When our pallet robot reaches into a rack, two legs run out along the floor and keep it from tipping. Design the main length of such a leg.

Datum: x from the centre of the mast's columns, negative toward the rack; y from the robot's centre line; z from the floor.

At the root, the mast's cross plate has its front face at x = -20 mm. A 20 mm side plate, with its inner face at y = 337 mm, reaches forward to x = -125 mm. At the far end a caster turns about x = -1,280 mm; a separate nose piece holds it, and begins at x = -1,228 mm.

The leg slides into a pallet's opening, which ends at y = 355 mm and z = 100 mm. A fork moves up and down beside it, out to y = 251 mm.

The caster pushes up with 3.4 kN. Floors have 10 mm bumps. We build 400 a year, and cost matters.

The leg is a cantilever in a low, narrow space. I use a solid S355 bar, 80 mm wide and 65 mm high, sawn to 1,208 mm.

It lies from y = 257 to 337 mm: 6 mm clear of the fork, and flat against the side plate for welding. It stands from 20 to 85 mm high, so 15 mm stays free under the pallet and 20 mm above the floor.

The worst section is where the side plate ends: 3,400 N × 1,155 mm / (80 × 65² / 6) = 70 MPa. The caster end bends up by about 4.5 mm.

A box of 8 mm wall in the same outline would see 106 MPa and bend about 6.9 mm. It would be lighter, but would need long seams or a special section. A sawn bar needs two cuts and has no seam along it. Both ends are square, and butt on the cross plate and the nose piece.

CAD program (CadQuery, mm):

```python
"""Leg bar. One solid bar with no seam along it: 70 MPa at its root under rated load.

x and z count from the brief's datum. y counts from the bar's own middle, which lies 297 mm from the robot's centre line.
"""

import cadquery as cq

LEG_LOW = 20
LEG_TOP = 85
LEG_W = 80
LEG_END = -1228
BRIDGE_FRONT = -20

result = (
    cq.Workplane("XY", origin=(LEG_END, 0, LEG_LOW))
    .box(BRIDGE_FRONT - LEG_END, LEG_W, LEG_TOP - LEG_LOW, centered=(False, True, False))
)
```
